Design the centre deck of a small sampling boat. It carries the electronics case and ties two cross beams together.

Datum: middle of the deck's top face, x across the boat, y aft, z up.

- Beams: 30 mm square stainless 304 tubes along x. Their facing sides are at y = ±134 and their tops at z = 0. The deck is joined to them for good, and the frame is then polished.
- Case: four M5 studs at x = ±84, y = -71 and +97, with nuts from below. The case stands over x = ±188.
- One M4 screw at x = 0, y = -73 holds a post below the deck. A cable clip, 16 mm square, is bonded below at x = -85, y = 1.
- Room: x = ±220, and 50 mm downward.

Worst load is 343 N spread over the deck. People carry the boat by this frame with wet hands, in fresh and brackish water. Keep it light. We need 100 a year.

Stainless 304 sheet welds to the beams and polishes with them, so I laser-cut the deck from 1.5 mm and fold all four sides down 16 mm. The end flanges lie flat against the tubes for welding. The side flanges give the stiffness: even alone, as two upright strips over 268 mm, they would see about 90 MPa from 343 N.

At 396 mm wide the deck reaches under the whole case. Four windows of 60 x 170 take out 38 % of the top, about 0.47 kg. They leave 34 mm webs under the case studs and a 16 mm web in the middle for the M4 screw. Window corners have a 15 mm radius.

Hands reach under the edges, so the flange corners are rounded to 3 mm and the edges of outline and windows broken by 0.3 mm. The flanges stop 3 mm short of each corner, so the four folds don't collide.

The model, in FreeCAD:

```python
"""Deck tray."""

import math

import FreeCAD as App
import Part
from FreeCAD import Vector

CLEAR = {3: 3.4, 4: 4.5, 5: 5.5, 8: 9}  # clearance holes
TUBE = 30
BEAM_YS = (-160, 138)
DECK_T = 1.5
TRAY_DROP = 16
TRAY_CORNER_R = 3
EDGE_BREAK = 0.3
DECK_W = 396
DECK_WINDOW = (60, 170)
DECK_WINDOW_XS = (-132, -38, 38, 132)
WINDOW_R = 15
DECK_Y = sum(BEAM_YS) / 2
TRAY_L = BEAM_YS[1] - BEAM_YS[0] - TUBE
CASE_Y = -10
CASE_BOLTS = [(x, y) for x in (-84, 84) for y in (-72, 96)]
STOW_AT = 222


def bent(across, span, drop, thickness):
    """The section of a strip of the given outer span, its ends bent down at an inside radius of one thickness."""
    def at(u, v):
        return across * u + Vector(0, 0, v)

    def line(a, b):
        return Part.makeLine(at(*a), at(*b))

    def bend(side, r, a, b):
        k = r * math.sqrt(0.5)
        middle = at(side * (c + k), -2 * thickness + k)
        return Part.Arc(at(*a), middle, at(*b)).toShape()

    w = span / 2
    i = w - thickness
    c = w - 2 * thickness  # bend centres
    low = -2 * thickness
    edges = [
        line((-w, -drop), (-w, low)),
        bend(-1, 2 * thickness, (-w, low), (-c, 0)),
        line((-c, 0), (c, 0)),
        bend(1, 2 * thickness, (c, 0), (w, low)),
        line((w, low), (w, -drop)),
        line((w, -drop), (i, -drop)),
        line((i, -drop), (i, low)),
        bend(1, thickness, (i, low), (c, -thickness)),
        line((c, -thickness), (-c, -thickness)),
        bend(-1, thickness, (-c, -thickness), (-i, low)),
        line((-i, low), (-i, -drop)),
        line((-i, -drop), (-w, -drop)),
    ]
    return Part.Face(Part.Wire(edges))


def cut_edges(sheet, t):
    """The square edges along the outline and the windows of a folded sheet, on both its faces."""
    rim = [face for face in sheet.Faces if any(abs(edge.Length - t) < 0.01 for edge in face.Edges)]
    return [edge for face in rim for edge in face.Edges if edge.Length > t + 0.01]


DECK_HOLES = [*(((x, y + CASE_Y - DECK_Y), CLEAR[5]) for x, y in CASE_BOLTS), ((0, BEAM_YS[1] - STOW_AT - DECK_Y), CLEAR[4])]
width = DECK_W
t = DECK_T
floor_holes = DECK_HOLES
window = DECK_WINDOW
window_xs = DECK_WINDOW_XS

flat = 4 * t
length_y = TRAY_L - flat
length_x = width - flat
sides = bent(Vector(1, 0, 0), width, TRAY_DROP, t).translated(Vector(0, -length_y / 2, 0)).extrude(Vector(0, length_y, 0))
ends = bent(Vector(0, 1, 0), TRAY_L, TRAY_DROP, t).translated(Vector(-length_x / 2, 0, 0)).extrude(Vector(length_x, 0, 0))
pan = sides.fuse(ends).removeSplitter()

corners = [e for e in pan.Edges if abs(e.CenterOfMass.z + TRAY_DROP) < 0.01 and abs(e.Length - t) < 0.01]
pan = pan.makeFillet(TRAY_CORNER_R, corners)

opening = Part.makeBox(window[0], window[1], 3 * t, Vector(-window[0] / 2, -window[1] / 2, -2 * t))
opening = opening.makeFillet(WINDOW_R, [e for e in opening.Edges if e.BoundBox.ZLength > t])
pan = pan.cut([opening.translated(Vector(u, 0, 0)) for u in window_xs])

pan = pan.makeChamfer(EDGE_BREAK, cut_edges(pan, t))
half = pan.common(Part.makeBox(width, 2 * TRAY_L, 3 * TRAY_DROP, Vector(-width, -TRAY_L, -2 * TRAY_DROP)))
pan = half.fuse(half.mirror(Vector(0, 0, 0), Vector(1, 0, 0))).removeSplitter()

pan = pan.cut([Part.makeCylinder(d / 2, 3 * t, Vector(hole[0], hole[1], -2 * t)) for hole, d in floor_holes])

result = pan
Part.show(result)
```
